Three circuit boards of a satellite are stacked, each in its own shielding tray, and the floor of the next tray closes the one below. Please design the tray; six a year. Datum: the middle of its underside. The board is 112 mm square and 1.6 mm thick, with corners of 19.5 mm radius and M3 screw holes at (±43, ±43). It has parts up to 3 mm high below and 10 mm above. Its sockets stand along all four edges, within 30 mm of each edge's middle, and a finger must reach them in the finished stack. Four M4 screws, 80 mm long, clamp the stack at (±57, ±57). They also pass a 2 mm lid and a 6 mm deck, and need about 12 mm of thread in the pillars below. Radio units leave a square of 130 mm. Launch brings 24 g.

The long screws fix the height: 80 - 12 - 6 - 2 leaves 60 mm, so each tray is 20 mm high. I mill it from 6061, 124 mm square, with a 2 mm floor and 3 mm walls.

The inside corners have a 22 mm radius. That follows the board's own corners with about 3 mm to spare and leaves solid metal for the clamping screws, with 4 mm between hole and room. The stack's clamping force runs through these four corners, not through the boards.

Four bosses, 8 mm across, lift the board 4 mm off the floor and are tapped M3 right through. Above the board 12.4 mm remain.

Each wall has a notch 68 mm wide, from the board's underside to the top. It opens the sockets to a finger, at some cost in shielding. The 6 mm of wall left below the notches ties the corners together.

The part in build123d (millimetres):

```python
"""Tray."""

from build123d import *

CLEAR = {2: 2.2, 3: 3.4, 4: 4.5}
GRID = 57
CORNER_R = 3
TRAY, TRAY_H, TRAY_WALL, TRAY_FLOOR, TRAY_ROOM_R, TRAY_BOSS, TRAY_NOTCH = 124, 20, 3, 2, 22, (8, 4), (68, 6)
STACK_SCREW = 43
UP = (Align.CENTER, Align.CENTER, Align.MIN)


def four(x, y):
    return [(sx * x, sy * y) for sx in (-1, 1) for sy in (-1, 1)]


def rounded_plate(length, width, radius):
    with BuildSketch() as plate:
        RectangleRounded(length, width, radius)
    return plate.sketch


room = TRAY - 2 * TRAY_WALL
with BuildPart() as tray:
    extrude(rounded_plate(TRAY, TRAY, CORNER_R), TRAY_H)
    with BuildSketch(Plane.XY.offset(TRAY_FLOOR)):
        RectangleRounded(room, room, TRAY_ROOM_R)
    extrude(amount=TRAY_H, mode=Mode.SUBTRACT)
    with BuildSketch(Plane.XY.offset(TRAY_NOTCH[1])):
        Rectangle(TRAY, TRAY_NOTCH[0])
        Rectangle(TRAY_NOTCH[0], TRAY)
    extrude(amount=TRAY_H, mode=Mode.SUBTRACT)
    with Locations(*four(STACK_SCREW, STACK_SCREW)):
        Cylinder(TRAY_BOSS[0] / 2, TRAY_FLOOR + TRAY_BOSS[1], align=UP)
        Hole(3 / 2)
    with Locations(*four(GRID, GRID)):
        Hole(CLEAR[4] / 2)

result = tray.part
```
